Job: close the fingertip end of a bellows line on a therapy glove and pass its thrust to the glove. Each glove has five lines, which makes 100,000 caps a year.

Datum: the bellows axis. The last bellows ends in a soft neck, 9.5 mm outside and 8.3 inside, which needs about 3 mm of bonding length. Air is at 1.1 bar, and the thrust along the axis is up to 14.8 N. To open the hand, a vacuum of up to 0.65 bar pulls the other way with 9 N.

Below sits an ABS mount, sewn to the cloth. Its flat top is 7.7 mm under the axis and 7 mm long, with a thread slot 8 x 2 mm across its middle. Its waist, 4.8 mm long, is 12.6 mm wide down to 9.7 mm under the axis and 11.5 mm below that. Cloth begins at 10.7 mm. The cap must locate itself on the mount and stay put for good. Keep it within 20 mm across, as the next finger is close.

The thrust acts 7.7 mm above the seat, so the joint must take 14.8 x 7.7 = 114 N mm for as long as the line lives. Snap hooks alone are poor at that. I mould the cap in ABS, like the mount, so that solvent cement can join them.

The flat of the sole is 8 x 7 mm. Less the thread slot, its second moment is 8 x (7³ - 2³) / 12 = 223 mm⁴, and the cement sees 114 x 3.5 / 223 = 1.8 MPa. Under vacuum it sees 9 x 7.7 x 3.5 / 223 = 1.1 MPa the other way round. Two legs, 1.1 mm thick, spring over the waist and hook under its ledges by 0.35 mm. They place the cap and hold it while the cement sets. They have 0.1 mm of play, though, and the sole's draft leaves 0.06 mm open at its two ends, where the stress is highest. So the cement must be a thick one, with ABS dissolved in it, and the cap is pressed down until it grips.

The neck is stretched over a nipple that tapers from 8.2 to 8.5 mm and stops on a shoulder, 2.9 mm in. A groove round the nipple leaves room for it. The body is 17 mm across and 7 long, with a 2 mm end wall.

The part in build123d (millimetres):

```python
"""Tip cap. z runs along the bellows axis toward the fingertip, from the cap's middle, and y points down to the mount.
Below, the cap is called a collar and its mount a shoe."""

import math
from build123d import *

NECK_D = 9.5
NECK_END = 0.6  # the neck stops on a shoulder, this far from the cap's middle
HOLDER_L = 7
NIPPLE_D, NIPPLE_TIP, NIPPLE_BORE, NECK_ROOM = 8.5, 8.2, 6, 12.2  # a neck is stretched over a tapered nipple, in a groove
SOLE, SOLE_W, SLIT_Y = 7.7, 11, 4.9  # a collar's flat underside, and where its two legs come free of it
FOOT_W, LEG_T, LEG_L, LEG_HOOK, LEDGE, SHOE_PLAY = 15, 1.1, 4.6, 0.45, 9.7, 0.1  # the legs hook under a shoe's ledges by 0.35, at 2.5% strain
CAP_D, CAP_END = 17, 2
LIFT = 10.7  # bellows axis over the cloth: the stitches sink a shoe in by 0.3
DRAFT, PIN_DRAFT, LEAD_IN = 1, 0.6, 0.3
FLIP = Rot(180, 0, 0)


def collar_outline(d):
    """A collar on its flat sole."""
    with BuildSketch() as outline:
        Circle(d / 2)
        with Locations((0, SLIT_Y)):
            Rectangle(2 * d, d, align=(Align.CENTER, Align.MIN), mode=Mode.SUBTRACT)
        Rectangle(SOLE_W, SOLE, align=(Align.CENTER, Align.MIN))
        fillet(outline.vertices().group_by(Axis.Y)[-1], 1.5)
    return outline.sketch


def legs():
    """They spring over a shoe's waist, and place the collar on it."""
    inner, outer, root, hook, end = FOOT_W / 2 - LEG_T, FOOT_W / 2, SLIT_Y + SHOE_PLAY, LEDGE + SHOE_PLAY, LIFT - SHOE_PLAY
    with BuildPart() as pair:
        with BuildSketch():
            Polygon((SOLE_W / 2 - 1, 0), (outer, 0), (outer, end), (inner + SHOE_PLAY, end), (inner - LEG_HOOK, hook + LEAD_IN), (inner - LEG_HOOK, hook), (inner, hook),
                    (inner, root), (SOLE_W / 2 - 1, root), align=None)
            fillet(vertices().sort_by_distance((inner, root, 0))[0], 0.5)
            mirror(about=Plane.YZ)
        extrude(amount=LEG_L / 2, both=True)
    return pair.part


def neck_seat(floor):
    """The bore of a nipple and the groove round it, from that floor up to a collar's face. A neck is bonded on the nipple, down to a shoulder."""
    rim, slope = HOLDER_L / 2, math.tan(math.radians(PIN_DRAFT))
    shoulder = [(NECK_D / 2 + LEAD_IN, NECK_END), (NECK_D / 2 + LEAD_IN + (NECK_END - floor) * slope, floor)] if floor < NECK_END else []
    with BuildPart() as seat:
        with BuildSketch(Plane.XZ):
            Polygon((NIPPLE_TIP / 2 - LEAD_IN, rim), (NIPPLE_TIP / 2, rim - 2 * LEAD_IN), (NIPPLE_D / 2, NECK_END), *shoulder, (NECK_ROOM / 2 - (rim - floor) * slope, floor),
                    (NECK_ROOM / 2, rim - LEAD_IN), (NECK_ROOM / 2 + LEAD_IN, rim), align=None)
            Polygon((0, min(floor, 0)), (NIPPLE_BORE / 2, min(floor, 0)), (NIPPLE_BORE / 2 + (rim - min(floor, 0)) * slope, rim), (0, rim), align=None)
        revolve(axis=Axis.Z)
    return seat.part


with BuildPart() as cap:
    extrude(collar_outline(CAP_D), amount=HOLDER_L / 2, both=True, taper=DRAFT)
    add(legs())
    with Locations(FLIP):
        add(neck_seat(CAP_END - HOLDER_L / 2), mode=Mode.SUBTRACT)

result = cap.part
```
